Six motor leads leave an oil-filled drum motor through its hollow stainless shaft, and a rubber seal round them has to be squeezed from 10 to 8.8 mm to keep the oil in. Depths count from the shaft's end: an M16 x 1.5 thread reaches down to 31.5 mm, the squeezed seal ends at 30.6 mm under a polyamide washer (7.4 x 14 x 1.6 mm), and another threaded part fills the bore down to 18 mm. The part that does the squeezing, 1,500 a year, is tightened with the leads already through it, a bundle 6.3 mm across, and must afterwards let a soft silicone sleeve 10.2 mm across reach the washer round them; the place is dry and stands still.

The leads run through the middle, so a solid key can't turn this part. It is a threaded ring with a 10 mm hexagon broached right through. A hollow key passes over the 6.3 mm bundle, with 1.8 mm all round for its wall and play, and the silicone sleeve later sits lightly squeezed in the same hole.

Its flat inner face presses on the washer's outer band, and the washer keeps the turning brass off the rubber. The last 1.2 mm of squeeze takes 1.2 / 1.5 = 0.8 of a turn.

At 8 mm long it lies from 21 to 29 mm deep, 3 mm short of the next part. About four turns of thread carry the load. A chamfer leads the thread in, and at the outer end it runs out into a 14 mm relief, which leaves 1.2 mm of wall over the hexagon's corners.

Brass C360 turns and broaches easily and does not gall in a stainless thread.

CAD program (OpenSCAD, mm):

```openscad
// Pressure nipple. z = 0 is the inner face, 29 mm deep in the shaft; z points out toward the shaft's end.

$fn = 96;
eps = 0.01;

NIPPLE_D = 16;
PRESSURE_L = 8;
NIPPLE_HEX = 10;  // across flats
CHAMFER = 0.75;

// Half section, from corners [radius, z]
PRESSURE_NIPPLE = [
    [0, 0],
    [NIPPLE_D / 2 - CHAMFER, 0],
    [NIPPLE_D / 2, CHAMFER],
    [NIPPLE_D / 2, PRESSURE_L - 1],
    [NIPPLE_D / 2 - 1, PRESSURE_L - 1],
    [NIPPLE_D / 2 - 1, PRESSURE_L],
    [0, PRESSURE_L]
];  // its thread runs out into a relief

module nipple() {
    difference() {
        rotate_extrude()
            polygon(PRESSURE_NIPPLE);
        translate([0, 0, -eps])
            cylinder(d = NIPPLE_HEX / cos(30), h = PRESSURE_L + 2 * eps, $fn = 6);
    }
}

nipple();
```
